If the control fails, a robot's main arm runs against its rear stop at 3 rad/s with 67 kg m² of inertia, while its weight adds 210 N m. We need a sacrificial buffer between the two stop faces, 300 a year.

It sits on a flat cast finger on the arm, centred 127 mm from the arm's axis over an M4 thread 9.5 mm deep, and meets a flat face 24 mm wide and 40 mm high. Contact begins with the faces 26 mm apart. From there the linkage has 5° before it collides. Finger and block stand 46 kN. A reducer flange of 110.5 mm radius about the same axis lies beside the buffer and must not be touched, even after the hit. The buffer is replaced after each hit, in the open, in wet surroundings.

The energy is ½ x 67 x 3² = 300 J, to be taken within 5°, or 11 mm. A rubber block's force rises from nothing and wastes half of that stroke. A thin steel cup folds at a nearly steady force.

The cup is 24 mm across with a 1.8 mm wall. By the usual folding formula the full wall averages about 35.7 kN, or 4,530 N m at 127 mm. Alone it would stop the arm in 300 / (4,530 − 210) rad = 4°. The 22 mm of wall can fold by about 14 mm.

At the speed of the hit, a full wall would start to yield at 125 mm² x 420 MPa = 53 kN, too much for the finger. The last 11 mm therefore tapers to 1.4 mm at the mouth, where folding starts at about 40 kN. This costs some stroke: by the same formula the taper, 1.6 mm thick on average, folds at about 30 kN and takes 210 J in the first 7 mm. The arm's weight adds 17 J, so 107 J are left for the full wall, which takes them in 3 mm. The arm stops in 10 mm, or 4.5°, half a degree before the linkage collides.

The cup stands 4.5 mm clear of the flange, room for the folds to bulge. One M4 screw through the 4 mm floor holds it. It is turned from normalised S235 bar and painted; the force must be proved on a press.

CAD program (OpenSCAD, mm):

```openscad
// The main arm's back buffer. The origin is the centre of its seat on the finger, and z points to its mouth.

$fn = 96;
eps = 0.01;

EDGE_BREAK = 0.5;
BACK_BUFFER_L = 26;
BUFFER_D = 24;
BUFFER_WALL = 1.8;
BUFFER_FLOOR = 4;
BUFFER_TAPER = [0.4, 11];  // off the radius, and length: the first fold starts at the mouth, at a lower peak of force
BUFFER_HOLE_D = 4.5;  // screw


// Corners are (radius, z).
module buffer_section(length) {
    r = BUFFER_D / 2;
    thinner = BUFFER_TAPER[0];
    taper = BUFFER_TAPER[1];
    polygon([
        [0, 0],
        [r - EDGE_BREAK, 0],
        [r, EDGE_BREAK],
        [r, length - taper],
        [r - thinner, length],
        [r - BUFFER_WALL, length],
        [r - BUFFER_WALL, BUFFER_FLOOR],
        [0, BUFFER_FLOOR]
    ]);
}


difference() {
    rotate_extrude() buffer_section(BACK_BUFFER_L);
    translate([0, 0, -eps]) cylinder(d = BUFFER_HOLE_D, h = BUFFER_FLOOR + 2 * eps);
}
```
